- Job: houses the hinge and drive of a shaker lid on a robot arm.
- Datum: the hinge axis. x points away from the vessel, z up, y along the hinge.
- Lever: an 8 mm blade on a 4 mm pin, 32 mm long, that turns with it. It swings 90° and dips to z = −20.5.
- Slider: 14 mm round, on the vertical line x = 12. Its 4 mm cross pin travels from z = −12 to 12 and is fitted from the side. The slider reaches 32 mm below this pin and 5 mm above it.
- Air cylinder: below, on the same line, 29 mm across, face at z = −48, nose 14.9 × 3 mm, two M3 threads 24 mm apart along y. Switch strips lie beside it.
- Holder: a step at z = −65 with two 3.4 mm holes at x = −4.5, y = ±13. Its walls stand at x = −10.3 and, on one side, y = 19.3.
- Loads: 188 N from the cylinder, as much sideways on the slider, about 310 N on the hinge pin.
- Drinks run over it. 2,000 a year.

Hinge, slider and cylinder have to stay in line, so one block holds all three. It is milled from 6061 bar and hard anodised, bores included. The pin and slider then run directly on the hard surface, with food-grade grease. The pin bears on about 2 × 12 × 4 = 96 mm², so 310 N gives 3 MPa, and I need no bushes.

The block is 41 × 38 × 82 mm and stands on the holder's step, 0.3 mm clear of the walls. An 8.3 mm slot, open at both ends, lets the lever swing and ends 1 mm below its lowest point. The side push comes at the slider's cross pin, which always runs in the slotted part of the bore. The slot leaves 14 − 8.3 = 5.7 mm of the bore's width to bear it, over about 15 mm of length, as the pin sits 5 mm under the slider's top. That gives 2 × 188 / (5.7 × 15) = 4.4 MPa at most, which the hard surface stands. Under the slot the bore stays closed for 17.5 mm. This steadies the slider's foot low in the travel, but at the top the foot stands at z = −20, 1.5 mm above the closed part.

The cylinder sits in a well from below, with an O-ring round its nose, and its long screws come down from the top. Side holes at both ends of the travel let the slider's pin in. Drink that runs down the slider leaves through a 5 mm drain at the back.

The O-ring alone doesn't keep drink from the switches. The holes of the two cylinder screws lie outside it, and the side holes at z = −12 cut into them, so drink can run down to the cylinder's face. Outside these holes only 14.5 − 13.7 = 0.8 mm of the face is left, too little for another O-ring. So the face is coated with food-grade silicone sealant outside the O-ring, from 18 mm across to the 29 mm edge, and both screws are tightened while it is wet. The slider's pin then goes in at z = 12, above the screw heads, as at z = −12 a screw bars its way. The foot is coated with the same sealant before the block is screwed to the step, as drink that stands in the 0.3 mm gap would otherwise creep under it into the cylinder's well.

The model, in CadQuery:

```python
"""Hinge block."""

import math
import cadquery as cq

PITCH = {3: 0.5, 4: 0.7, 5: 0.8, 6: 1, 8: 1.25, 16: 1.5}
CLEAR = {3: 3.4, 4: 4.5, 5: 5.5, 6: 6.6, 8: 9, 10: 11}
COUNTERBORE = {3: 6, 4: 8, 5: 9.5, 6: 11, 8: 14}
THIN_CORD = 1
DRAIN_D = 5
HOLDER_STEP = 80
CYLINDER_SEAT = 97
LID_ANGLE = {"cap": 145, "strainer": 215}
HINGE_Z = 145
CRANK = 12
LOBE_R = 19
LEVER_THICK = 8
PIN_D = 4
CLEVIS_D = 14
CRANK_END = 20.5
CYLINDER_D = 29
CYLINDER_PCD = 24
CYLINDER_SCREWS = ((0, -CYLINDER_PCD / 2), (0, CYLINDER_PCD / 2))
HOUSING_FRONT = -10
HOUSING_TOP = 17
HOUSING_CORNER = 7
HOUSING_ROUND = 14
HOUSING_SCREWS = ((-4.5, -13), (-4.5, 13))  # from inside the holder


def polar(r, angle):
    return r * math.cos(math.radians(angle)), r * math.sin(math.radians(angle))


HOUSING_LOW, HOUSING_SEAT, HOUSING_BACK = HOLDER_STEP - HINGE_Z, CYLINDER_SEAT - HINGE_Z, CRANK + LOBE_R
CYLINDER_HEADS = HOUSING_SEAT + 43


def cylinder_well():
    """Room for a cylinder, and on either side for the strip of its end switches; the origin is under the hinge."""
    depth = HOUSING_SEAT - HOUSING_LOW
    return (
        cq.Workplane("XY", origin=(CRANK, 0, HOUSING_LOW))
        .circle((CYLINDER_D + 3) / 2)
        .extrude(depth)
        .pushPoints([polar(12.5, s * (270 - LID_ANGLE["cap"])) for s in (-1, 1)])
        .circle(6)
        .extrude(depth)
    )


def hinge_outline():
    """From above: it carries on the holder's lobe."""
    return (
        cq.Workplane("XY", origin=(0, 0, HOUSING_LOW))
        .moveTo(CRANK, -LOBE_R)
        .threePointArc((HOUSING_BACK, 0), (CRANK, LOBE_R))
        .lineTo(HOUSING_FRONT, LOBE_R)
        .lineTo(HOUSING_FRONT, -LOBE_R)
        .close()
        .extrude(HOUSING_TOP - HOUSING_LOW)
        .edges("|Z and <X")
        .fillet(HOUSING_CORNER)
    )


def hinge_side():
    """From the side: a round head, which runs out beyond the back."""
    return (
        cq.Workplane("XZ")
        .polyline([
            (HOUSING_FRONT, HOUSING_LOW),
            (HOUSING_BACK + 1, HOUSING_LOW),
            (HOUSING_BACK + 1, HOUSING_TOP),
            (HOUSING_FRONT, HOUSING_TOP),
        ])
        .close()
        .extrude(LOBE_R + 1, both=True)
        .edges("|Y and >Z")
        .fillet(HOUSING_ROUND)
    )


def hinge_features(block):
    """The foot, and the cylinder's face outside its O-ring, are bedded in silicone sealant, which keeps drink from the well."""
    housing_screws = (
        cq.Workplane("XY", origin=(0, 0, HOUSING_LOW))
        .pushPoints(HOUSING_SCREWS)
        .circle(3 / 2)
        .extrude(8)
        .pushPoints(HOUSING_SCREWS)
        .circle((3 - PITCH[3]) / 2)
        .extrude(8 + 2 * PITCH[3])
    )
    # cylinder's O-ring, cylinder's nose and clevis guide
    rod_bore = (
        cq.Workplane("XY", origin=(CRANK, 0, HOUSING_SEAT))
        .circle((CLEVIS_D + 1 + 2.6 * THIN_CORD) / 2)
        .extrude(0.8 * THIN_CORD)
        .moveTo(0, 0)
        .circle((CLEVIS_D + 1) / 2)
        .extrude(9)
        .moveTo(0, 0)
        .circle(CLEVIS_D / 2)
        .extrude(HOUSING_TOP - HOUSING_SEAT)
    )
    lever_slot = (
        cq.Workplane("XY", origin=(CRANK - 2, 0, HOUSING_TOP))
        .rect(66, LEVER_THICK + 0.3)
        .extrude(-(HOUSING_TOP + CRANK_END + 1))
    )
    hinge_pin = cq.Workplane("XZ").circle((PIN_D + 0.1) / 2).extrude(LOBE_R + 1, both=True)
    # ways in for the clevis pin
    clevis_pin = (
        cq.Workplane("XZ")
        .pushPoints([(CRANK, -CRANK), (CRANK, CRANK)])
        .circle(CLEAR[4] / 2)
        .extrude(LOBE_R + 1, both=True)
    )
    # drain of the rod's well
    drain = (
        cq.Workplane("YZ", origin=(HOUSING_BACK, 0, HOUSING_SEAT + 2.5 + DRAIN_D / 2))
        .circle(DRAIN_D / 2)
        .extrude(-(LOBE_R - 5))
    )
    return (
        block.cut(cylinder_well())
        .cut(housing_screws)
        .cut(rod_bore)
        .copyWorkplane(cq.Workplane("XY", origin=(CRANK, 0, HOUSING_TOP)))
        .pushPoints(CYLINDER_SCREWS)
        .cboreHole(CLEAR[3], COUNTERBORE[3], HOUSING_TOP - CYLINDER_HEADS)
        .cut(lever_slot)
        .cut(hinge_pin)
        .cut(clevis_pin)
        .cut(drain)
    )


def make_hinge_block():
    """The housing of a lid's hinge and drive, let into the holder. Clevis and hinge pin run on its hard anodising, in food-grade grease."""
    return hinge_features(hinge_outline().intersect(hinge_side()))


result = make_hinge_block()
```
